An operator leads a 370 kg pallet wrapper by a tiller, and holds it by a handle on each side of the tiller's head. Along the tiller's axis, from the head's lower end, the head is a steel box 128 mm long whose side faces lie 25 mm off the axis. Below it the tiller is a 30 mm square steel tube, with side faces 15 mm off the axis. A gloved hand must close round the handle without touching either. Assume a push or pull of 300 N on one handle, square to the plane through both handles. Each machine has two, which makes 600 a year.

A gloved hand wants a round bar about 20 mm thick with free space behind it, and 300 N must not bend it. A closed loop, fixed at both ends, is stiffer than a peg and can't catch on clothing.

I bend it from 20 x 2 mm S235 tube. One leg is welded to the head's side and the other, 190 mm lower, to the tiller's tube. Its middle stands 110 mm off the axis, which leaves 75 mm between grip and head. Both bends have a 45 mm radius, which a tube of this wall takes without wrinkling, and leave 100 mm of straight grip.

If the lower leg took the whole 300 N, at 95 mm both outward and along the axis, bending would cause 28.5 N m / 464 mm3 = 61 MPa and twist 31 MPa. Together that counts as about 80 MPa, well under 235. Both ends are cut square, as they meet flat faces.

The model, in CadQuery:

```python
"""Grip. z = 0 lies 5 mm below the head's lower end; z runs up along the tiller, and y outward from its axis."""

import cadquery as cq

TILLER_TUBE = (30, 2, 4)
HEAD_TUBE = (60, 50, 2, 4)
GRIP_D = 20
GRIP_WALL = 2
GRIP_R = 45
GRIP_OUT = 110
GRIP_FROM = 105
GRIP_TO = -85

path = (
    cq.Workplane("YZ")
    .moveTo(HEAD_TUBE[1] / 2, GRIP_FROM)
    .lineTo(GRIP_OUT - GRIP_R, GRIP_FROM)
    .tangentArcPoint((GRIP_OUT, GRIP_FROM - GRIP_R), relative=False)
    .lineTo(GRIP_OUT, GRIP_TO + GRIP_R)
    .tangentArcPoint((GRIP_OUT - GRIP_R, GRIP_TO), relative=False)
    .lineTo(TILLER_TUBE[0] / 2, GRIP_TO)
)

grip = (
    cq.Workplane("ZX", origin=(0, HEAD_TUBE[1] / 2, GRIP_FROM))
    .circle(GRIP_D / 2)
    .circle(GRIP_D / 2 - GRIP_WALL)
    .sweep(path)
)

result = grip
```
